- Holds two motor drives, a terminal unit and the power button in a robot's right rear corner.
- Datum: robot's centre; sizes as (right, behind the axle).
- Lies on a steel shelf from 179 to 331 right and 240 to 405 behind, with M6 threads at (320, 253) and (196, 350) and an M8 at (196, 322) for a cover support. The second M6 also holds a battery strap. The battery slides past, its side 172 right.
- M4 fixings: drives at (213, 264), (239, 376), (251, 264), (277, 376); terminal unit at (310, 269), (310, 337); button bracket at (203, 410), (227, 410).
- Two flexing motor leads need clips at (250, 212) and (253.5, 246).
- A lifting eye stands at 291 to 327 right, up to 240 behind.
- A cover post 16 mm thick stands at (283, 211), and a side rail's inner face at 338 right. Round the rear corner the skin's inner face lies 495 from the robot's centre.
- Yearly need: 400.

Most of the M4 fixings lie over the shelf, but the button's bracket and one clip fall outside it. A separate plate can reach past the shelf where they need it, and it comes out with its units wired. It is 6 mm 6061-T6, laser-cut and tapped, which gives M4 eight turns of thread and stiffness enough to overhang.

Behind, the deck runs to 428, 23 mm past the shelf, for the button. In front its edge lies at 243, clear of the lifting eye. Only a tongue 35 mm wide goes on to 202 and carries the clip that grips the motor's lead. The second clip stands on the deck's front edge.

The inner edge is at 184, so the battery slides past with 12 mm to spare. Clearance holes of 6.6 and 9 mm let the shelf's threads take the screws, the strap and the cover support.

CAD program (CadQuery, mm):

```python
"""Drive deck. The origin is the robot's centre, but x runs to its left, so the deck lies at negative x; y runs to the rear, and z up from the deck's underside."""

import cadquery as cq

BEARER_POST = (196, 322)
REAR_BUTTON_X = 215
REAR_BUTTON_Y = 427
BULKHEAD_Y = 235
BAY_X = 179
DECK_T, DECK_SCREWS = 6, [(320, 253), (196, 350)]
DRIVE_HOLES = [(56, 13), (-56, -13)]
REAR_DRIVE_X = (-226, -264)
REAR_DRIVE_Y = 320
REAR_IO_AT = (-310, 303)
SMALL_SCREWS = 68
BRACKET_SCREW = 19
DECK_TONGUE = (236, 271, 202)
WHEEL_LEAD = 12
ENCODER_LEAD = 5
CLIP_REACH = 8
REAR_CLIP_Y = (212, 246)  # where the flexing leads are gripped: motor, encoder
CLEAR = {6: 6.6, 8: 9}  # clearance holes


def placed(x, y, angle):
    return cq.Location((x, y, 0), (0, 0, 1), angle)


def spots(place, points):
    """Where these points of a placed piece lie in the plan."""
    return [(place * cq.Location((x, y, 0))).toTuple()[0][:2] for x, y in points]


BRACKET_HOLES = [(-BRACKET_SCREW + 2, 12), (-BRACKET_SCREW + 2, -12)]
POWER_BUTTON = placed(-REAR_BUTTON_X, REAR_BUTTON_Y, 90)
REAR_DRIVES = [placed(x, REAR_DRIVE_Y, -90) for x in REAR_DRIVE_X]  # lift, right wheel
REAR_IO = placed(*REAR_IO_AT, 90)
DRIVE_SCREWS = [
    (POWER_BUTTON, BRACKET_HOLES),
    *[(p, DRIVE_HOLES) for p in REAR_DRIVES],
    (REAR_IO, [(SMALL_SCREWS / 2, 0), (-SMALL_SCREWS / 2, 0)]),
]
DECK_FROM = BULKHEAD_Y + 8
DECK_EDGE = [(333, DECK_FROM, 5), (333, 305, 40), (316, 374, 30)]

# the feet of the right wheel's motor and encoder clips
CLIPS = [
    (REAR_DRIVE_X[1] + CLIP_REACH + lead / 2, y)
    for lead, y in zip((WHEEL_LEAD, ENCODER_LEAD), REAR_CLIP_Y)
]

near, far, end = DECK_TONGUE

# (x, y, corner radius)
corners = [
    (-x, y, r)
    for x, y, r in [
        *DECK_EDGE,
        (244, 428, 10),
        (BAY_X + 5, 428, 5),
        (BAY_X + 5, DECK_FROM, 5),
        (near, DECK_FROM, 5),
        (near, end, 5),
        (far, end, 5),
        (far, DECK_FROM, 5),
    ]
]

deck = cq.Workplane("XY").polyline([(x, y) for x, y, r in corners]).close().extrude(DECK_T)
for x, y, r in corners:
    deck = deck.edges(cq.selectors.NearestToPointSelector((x, y, DECK_T / 2))).fillet(r)

small_holes = [p for place, points in DRIVE_SCREWS for p in spots(place, points)] + CLIPS

result = (
    deck
    .pushPoints([(-x, y) for x, y in DECK_SCREWS])
    .circle(CLEAR[6] / 2)
    .cutThruAll()
    .pushPoints([(-BEARER_POST[0], BEARER_POST[1])])
    .circle(CLEAR[8] / 2)
    .cutThruAll()
    .pushPoints(small_holes)
    .circle(4 / 2)
    .cutThruAll()
)
```
